The case of a busway plug-in unit needs a lower wall that carries the door and the lower mounting rail. Taking x from the middle, y from the front and z from the underside, in mm, the case has flanges at z 1.5 with M5 threads at x ±111, y 13, 34 and 126, sides 241 apart inside, and a back with its outer face at y 160 and lower edge at z 4.5; the rail takes M5 screws from below at x ±68.5 and ±79, y 141, and two 40 mm hinge feet rise through the wall at x ±62, y 3 to 7.1, with M4 screws at x ±50 and ±74, y 16.8. Indoors, it may carry the unit's full weight, at most 98 N, through the rail, and a 1 kg door whose earth lead ends at x −20, y 30; 2,000 are made a year.

This wall closes the case and gives thread to eight screws that come from below. I make it from 1.5 mm DC01, turret-punched, folded and powder coated.

The rail's four M5 holes and the hinge feet's four M4 holes are drawn into collars, which double the thread to 3 mm without loose nuts inside the case. Shared by four screws, the unit's weight is at most 98 / 4 = 25 N each.

Front and rear edges turn up as 12 mm lips that stiffen the sheet. The rear lip passes outside the case's back and overlaps it by 7.5 mm, which covers the gap under the back's lower edge. The wall is 238 mm wide, so its front lip stands 1.5 mm inside each side.

Two notches, 42 mm wide and reaching back to y 7.6, let the hinge feet through with 1 mm at each side and 0.5 mm behind. A 4 mm hole takes the earth lead's stud.

The model, in FreeCAD:

```python
"""Bottom wall."""

import FreeCAD as App
import Part
from FreeCAD import Vector

SHEET = 1.5
M5_CLEAR = 5.5
COLLAR = 1.5
WIDTH = 244
DEPTH = 160
LIP = 12
WALL_SCREWS = [(x, y) for x in (-111, 111) for y in (34, 126)]
BOTTOM_SCREWS = WALL_SCREWS + [(x, 13) for x, _ in WALL_SCREWS[::2]]  # two more beside the hinges
BUTT_HINGE_L = 40  # length along the pin
BUTT_HINGE_K = 4.6  # knuckle diameter
DOOR_GAP = 0.5
DOOR_IN = -DOOR_GAP
KNUCKLE = BUTT_HINGE_K / 2
HINGE_X = (-62, 62)
HINGE_Y = DOOR_IN + KNUCKLE
HINGE_HOLES = [(-12, 15), (12, 15)]
WALL_EARTH = (-20, 30)
HINGE_SCREWS = [(x + dx, HINGE_Y + dy) for x in HINGE_X for dx, dy in HINGE_HOLES]
RAIL_SCREWS = [(x, -19) for x in (-79, -68.5, 68.5, 79)]


def rounds(d, length, places, z=0):
    return [Part.makeCylinder(d / 2, length, Vector(x, y, z)) for x, y in places]


def holes(shape, d, depth, places):
    return shape.cut(rounds(d, depth, places))


def collars(shape, thread, places):
    """Tapped collars, standing on the sheet."""
    shape = shape.multiFuse(rounds(thread + SHEET, COLLAR, places, SHEET))
    return holes(shape, thread, SHEET + COLLAR, places)


def bend(shape, z, radius):
    """Round the two long edges at this height."""
    edges = [e for e in shape.Edges if abs(e.CenterOfMass.x) < 0.01 and abs(e.CenterOfMass.z - z) < 0.01]
    return shape.makeFillet(radius, edges)


# the middle lines of the two lips
front, rear = 1.5 * SHEET, DEPTH + SHEET / 2
half = SHEET / 2
side = WIDTH / 2 - 2 * SHEET
section = [
    (front - half, LIP),
    (front - half, 0),
    (rear + half, 0),
    (rear + half, LIP),
    (rear - half, LIP),
    (rear - half, SHEET),
    (front + half, SHEET),
    (front + half, LIP),
]
points = [Vector(-side, y, z) for y, z in section]
wall = Part.Face(Part.makePolygon(points + points[:1])).extrude(Vector(2 * side, 0, 0))
wall = bend(wall, SHEET, SHEET)
wall = bend(wall, 0, 2 * SHEET)

for x in HINGE_X:
    wall = wall.cut(Part.makeBox(
        BUTT_HINGE_L + 2, HINGE_Y + KNUCKLE + 2 * SHEET + 0.5, LIP,
        Vector(x - BUTT_HINGE_L / 2 - 1, 0, 0)))
wall = holes(wall, 4, SHEET, [WALL_EARTH])
wall = collars(wall, 5, [(x, y + DEPTH) for x, y in RAIL_SCREWS])
wall = collars(wall, 4, HINGE_SCREWS)
wall = holes(wall, M5_CLEAR, SHEET, BOTTOM_SCREWS)

result = wall.removeSplitter()
Part.show(result)
```
